- Closes one side of a greased ball bearing against dust and mud, yet lets spent grease out when fresh grease is pumped in.
- Datum: the ball plane.
- Outer ring, standing still: a groove of 81.3 mm diameter from 8 to 10 mm out, behind an 80.5 mm mouth.
- Inner ring, turning at up to 300 rpm: a ground land of 62.5 mm.
- Cage: reaches 7.35 mm. Dirt shield: starts at 10.8 mm and turns.
- Stiffener: a steel ring, 79 mm outside, 66.5 mm bore and 0.5 mm thick, lies flush in the face toward the balls.
- From -10 to +50 °C, in lithium grease.
- 4,000 a year.

Nitrile rubber resists the grease and stays elastic over this range. It is moulded straight onto the steel ring, which keeps the thin disc flat.

The rim is 81.8 mm across, so the groove squeezes it by 0.25 mm all round. It has to pass the 80.5 mm mouth, so a 0.5 mm lead-in helps it snap home. The rim is 2 mm high and fills the groove's width.

The lip's free diameter is 62.0 mm, which presses it 0.25 mm onto the land. It leans outward at 45 degrees. Pressure from inside lifts it and lets old grease out, while dirt from outside pushes it down. A thinner neck between the lip and the steel ring lets it follow the land.

The whole seal lies between 8 and 10 mm, clear of the cage by 0.65 mm and, before the lip bends outward on the land, of the dirt shield by 0.8 mm. The mould parts behind the lip's edge, so no flash touches the land.

The model, in FreeCAD:

```python
"""Seal. Its rim is squeezed in the outer ring's groove; its lip leans outward on the inner ring, so spent grease lifts it.

z = 0 is the face toward the balls, 8 mm out from the ball plane; +z points outward.
"""

import FreeCAD as App
import Part
from FreeCAD import Vector

LAND_D = 62.5
SNAP_D = 81.3
CORE_D, CORE_BORE, CORE_T = 79, 66.5, 0.5
SEAL_T, SEAL_RIM, SEAL_LEAD, SEAL_SQUEEZE = 1.5, 2, 0.5, 0.25
LIP_R, LIP_RISE, LIP_TIP, LIP_HEEL = LAND_D / 2 - SEAL_SQUEEZE, 1.3, 0.6, 0.9  # a lip at 45 degrees


def washer(bore, outside, thickness):
    ring = Part.makeCylinder(outside / 2, thickness)
    return ring.cut(Part.makeCylinder(bore / 2, thickness))


def make_seal_core():
    return washer(CORE_BORE, CORE_D, CORE_T)


rim, heel = SNAP_D / 2 + SEAL_SQUEEZE, LIP_R + LIP_RISE
points = [(LIP_R, LIP_RISE), (heel, 0), (rim - SEAL_LEAD, 0), (rim, SEAL_LEAD), (rim, SEAL_RIM), (rim - SEAL_T, SEAL_RIM),
          (rim - SEAL_RIM, SEAL_T), (CORE_BORE / 2 + SEAL_LEAD, SEAL_T), (CORE_BORE / 2, LIP_HEEL),
          (heel + 2 * LIP_TIP - LIP_HEEL, LIP_HEEL), (LIP_R + LIP_TIP, LIP_RISE + LIP_TIP)]
profile = Part.Face(Part.makePolygon([Vector(x, 0, z) for x, z in points + points[:1]]))
seal = profile.revolve(Vector(0, 0, 0), Vector(0, 0, 1), 360)
seal = seal.cut(make_seal_core())

result = seal
Part.show(result)
```
